A floor-cleaning robot feels furniture through this front shield, which moves back 4 mm, may shift 1.4 sideways, and must survive a 150 N kick at the front, 32 above the floor. In mm from the centre of its circle (y ahead) and the floor, it surrounds a chassis of radius 165 with a solid rim 18 to 21.4 high; two Ø6 springs push it at (±30, 167), 26 high, and light beams in slots 5 wide at (±68, 141), 26 to 32 high, must be broken after 2 of travel. It carries a top ring resting at 69.3, a foot strip that meets it at 14 and climbs 20° from y 144, with six screws on radius 172.8 at 10°, 37° and 61° either side of straight ahead, and panes of 70 × 18 in front, 49 high, and 52 × 8 at 15° from the right, 48 high; 200,000 a year.

ABS takes knocks well and can be bonded and welded to the panes and ring. The wall has an outer radius of 176.2 mm at its foot. It is 3.5 mm thick there and, with draft on both faces, thins to 2.5 mm under the ring. This leaves 7.6 mm to the chassis for 4 mm of travel.

The kick should not end on the springs or sensors. Two buffers, 32° either side of straight ahead, land on the chassis rim. If they take it all, each sees 75 N / sin 58° = 88 N on about 20 mm², or 4.5 MPa. A rib in the middle lands on the chassis wall as well. Bending of the wall between them needs a kick test.

The flags are 1.6 mm thick and end 2 mm ahead of the beams. In a 5 mm slot that leaves 1.7 mm on each side, more than the sideways shift.

At the top a step takes the ring, inside a lip about 1.3 mm thick. The underside follows the strip's 20° ramp, with a boss over each screw. Two slides in the mould form the window openings.

The part in CadQuery (millimetres):

```python
"""Bumper."""

import math
import cadquery as cq

DRAFT = 1.0
DEEP_DRAFT = 0.6  # tall ribs and walls that are drafted on both faces
SHUT_DRAFT = 3.0  # edges along which the halves of a mould shut on each other
SMALL = 2.2  # thread-forming screws
PILOT = {SMALL: 1.75}
BOSS = {SMALL: 4.8}
FRONT = (0, 2)  # centre of the bumper and of all that it surrounds
SHOULDER_ANGLE = 30
LEDGE_R = 165
BUMPER_R = 176.2
BUMPER_END = 2.5
BUMPER_WALL = 3.6
BUMPER_TRAVEL = 4
STRIP_Z = 9.5
BUMPER_Z = 14
BUMPER_SPLIT = 22
RING_Z = 69.3
RIM_Z = 74
STRIP_H = BUMPER_Z - STRIP_Z
NOSE_Y, NOSE_ANGLE = 146, 20  # ahead of here the underside climbs, so that it rides up a threshold of 20
RIM_R = 174.3
RETURN_R = 167.5
STRIP_SCREW_R, STRIP_SCREWS = 172.8, (29, 53, 80, 100, 127, 151)
BUFFERS = (58, 122)
NOSE_BUFFER = (-1.5, 1.5, FRONT[1] + LEDGE_R + BUMPER_TRAVEL, FRONT[1] + BUMPER_R - BUMPER_WALL)  # the middle rib, below the front window
WINDOW_W = 70
WINDOW_Z = (40, 58)
EDGE_ANGLE, EDGE_SLOT, EDGE_Z = 15, 52, (44, 52)
SPRING_X = 30
SPRING_Y = (155, 169)
SPRING_Z = 26
FLAG_X = 68
FLAG_Y = 145
FLAG_Z = (26, 32)
FLOOR_Z = 18


def sin(angle):
    return math.sin(math.radians(angle))


def cos(angle):
    return math.cos(math.radians(angle))


def tan(angle):
    return math.tan(math.radians(angle))


def polar(r, angle, about=(0, 0)):
    return about[0] + r * cos(angle), about[1] + r * sin(angle)


def pad(xs, wide, y0, y1, z0, z1, draft=DRAFT):
    """Rectangular pads centred on each x, narrowing from z0 up to z1 by the draft."""
    return (
        cq.Workplane("XY", origin=(0, 0, z0))
        .pushPoints([(x, (y0 + y1) / 2) for x in xs])
        .rect(wide, y1 - y0)
        .extrude(z1 - z0, taper=draft)
    )


def post(at, d, z0, z1, draft=DRAFT):
    """A round pad."""
    high = abs(z1 - z0)
    return cq.Solid.makeCone(d / 2, d / 2 - high * tan(draft), high, cq.Vector(*at, z0), cq.Vector(0, 0, z1 - z0))


def pilot(at, screw, mouth, end):
    return post(at, PILOT[screw], mouth, end, DEEP_DRAFT)


def port(angle, wide, z0, z1, corner, way, radius=BUMPER_R, about=FRONT, draft=DRAFT, deep=40):
    """A window in a round wall, as it is left by a slide that draws toward the heading way."""
    ends = [polar(radius, angle - way + s * math.degrees(math.asin(wide / 2 / radius))) for s in (1, -1)]
    outside = min(ends)[0] - 6 + deep
    middle = (ends[0][1] + ends[1][1]) / 2
    grow = deep * tan(draft)
    x, y = polar(middle, way + 90, polar(outside, way, about))
    plane = cq.Plane(origin=(x, y, (z0 + z1) / 2), xDir=(sin(way), -cos(way), 0), normal=(-cos(way), -sin(way), 0))
    opening = (
        cq.Sketch()
        .rect(ends[0][1] - ends[1][1] + 2 * grow, z1 - z0 + 2 * grow)
        .vertices()
        .fillet(corner + grow)
    )
    return cq.Workplane(plane).placeSketch(opening).extrude(deep, taper=draft)


def nose_rise(y):
    return max(y - NOSE_Y, 0) * tan(NOSE_ANGLE)


def under_nose(up=0.0):
    """All that lies under the nose's ramp and the level behind it, or under faces so much higher."""
    level = STRIP_Z + up
    points = [(250, -60), (250, level + nose_rise(250)), (NOSE_Y, level), (-250, level), (-250, -60)]
    return cq.Workplane("YZ").polyline(points).close().extrude(250, both=True)


def bumper_plan(z, inset=0.0, corner=4.5):
    """The bumper's outline at z, moved inward by the inset."""
    end_x = math.sqrt(BUMPER_R**2 - (BUMPER_END - FRONT[1]) ** 2)
    out = -90 - SHOULDER_ANGLE  # heading that the face of the right end looks to
    reach = end_x * cos(out) + (BUMPER_END - FRONT[1]) * sin(out) - corner
    a = out + math.degrees(math.acos(reach / (BUMPER_R - corner)))
    centre = polar(BUMPER_R - corner, a, FRONT)
    start, middle, end = (polar(corner - inset, k, centre) for k in (a, (a + out) / 2, out))
    inner = polar(40, 180 - SHOULDER_ANGLE, end)
    return (
        cq.Workplane("XY", origin=(0, 0, z))
        .moveTo(*inner)
        .lineTo(*end)
        .threePointArc(middle, start)
        .threePointArc(polar(BUMPER_R - inset, 90, FRONT), (-start[0], start[1]))
        .threePointArc((-middle[0], middle[1]), (-end[0], end[1]))
        .lineTo(-inner[0], inner[1])
        .close()
        .val()
    )


def bumper_pad(inset, z0, z1, draft):
    """The bumper's outline at z0, narrowing toward z1 by the draft; a negative draft widens it."""
    return cq.Solid.makeLoft([bumper_plan(z0, inset), bumper_plan(z1, inset + abs(z1 - z0) * tan(draft))], True)


def bumper_y(x, inset):
    return FRONT[1] + math.sqrt((BUMPER_R - inset) ** 2 - x**2)


def strip_screws():
    """Their places, and how far the nose's ramp lifts each."""
    return [(at, nose_rise(at[1])) for at in (polar(STRIP_SCREW_R, a, FRONT) for a in STRIP_SCREWS)]


bumper = cq.Workplane(obj=bumper_pad(0, BUMPER_Z, RIM_Z, DEEP_DRAFT))

# The room within the bumper, which is narrowest at BUMPER_SPLIT. Under that, the mould's parting runs down the two ends.
for z, draft in ((BUMPER_Z - 1, SHUT_DRAFT), (RIM_Z + 1, DEEP_DRAFT)):
    bumper = bumper.cut(cq.Workplane(obj=post(FRONT, 2 * RETURN_R, BUMPER_SPLIT, z, -draft)))
    bumper = bumper.cut(cq.Workplane(obj=bumper_pad(BUMPER_WALL, BUMPER_SPLIT, z, -DEEP_DRAFT)))
bumper = bumper.cut(cq.Workplane(obj=post(FRONT, 2 * RIM_R, RING_Z, RIM_Z + 1, -DRAFT)))  # seat of the top ring

for at, rise in strip_screws():
    if rise:
        boss = post(at, BOSS[SMALL] + 0.4, BUMPER_Z + rise - 2, BUMPER_SPLIT + rise)
    else:
        boss = post(at, BOSS[SMALL], BUMPER_SPLIT, BUMPER_Z)
    bumper = bumper.union(cq.Workplane(obj=boss))

# buffers, which end the travel on the rim of the chassis' floor
rim = cq.Workplane(obj=post((0, FRONT[1] + BUMPER_TRAVEL), 2 * LEDGE_R + 0.32, BUMPER_SPLIT, FLOOR_Z, -DRAFT))
downward = cq.Plane(origin=(*FRONT, BUMPER_SPLIT), xDir=(1, 0, 0), normal=(0, 0, -1))
for a in BUFFERS:
    corners = [(LEDGE_R, -a - 1), (BUMPER_R - 2, -a - 1), (BUMPER_R - 2, -a + 1), (LEDGE_R, -a + 1)]
    buffer = (
        cq.Workplane(downward)
        .polyline([polar(*corner) for corner in corners])
        .close()
        .extrude(BUMPER_SPLIT - FLOOR_Z, taper=DRAFT)
        .cut(rim)
    )
    bumper = bumper.union(buffer)
bumper = bumper.union(
    pad([0], NOSE_BUFFER[1] - NOSE_BUFFER[0], NOSE_BUFFER[2], NOSE_BUFFER[3] + 1.6, BUMPER_SPLIT, WINDOW_Z[0] - 4, DEEP_DRAFT)
)

# spring seats and flags for the light barriers
bumper = bumper.union(pad([-SPRING_X, SPRING_X], 4.8, SPRING_Y[1], bumper_y(SPRING_X, 2.5), BUMPER_SPLIT, SPRING_Z + 3.5))
bumper = bumper.union(pad([-FLAG_X, FLAG_X], 1.6, FLAG_Y, bumper_y(FLAG_X, 2), *FLAG_Z))

bumper = (
    bumper.cut(port(90, WINDOW_W, *WINDOW_Z, 5, 90))
    .cut(port(EDGE_ANGLE, EDGE_SLOT, *EDGE_Z, 3.5, 0))
    .cut(under_nose(STRIP_H))
)
for at, rise in strip_screws():
    bumper = bumper.cut(cq.Workplane(obj=pilot(at, SMALL, BUMPER_Z + rise - 1, BUMPER_SPLIT + rise - 1.5)))

result = bumper
```
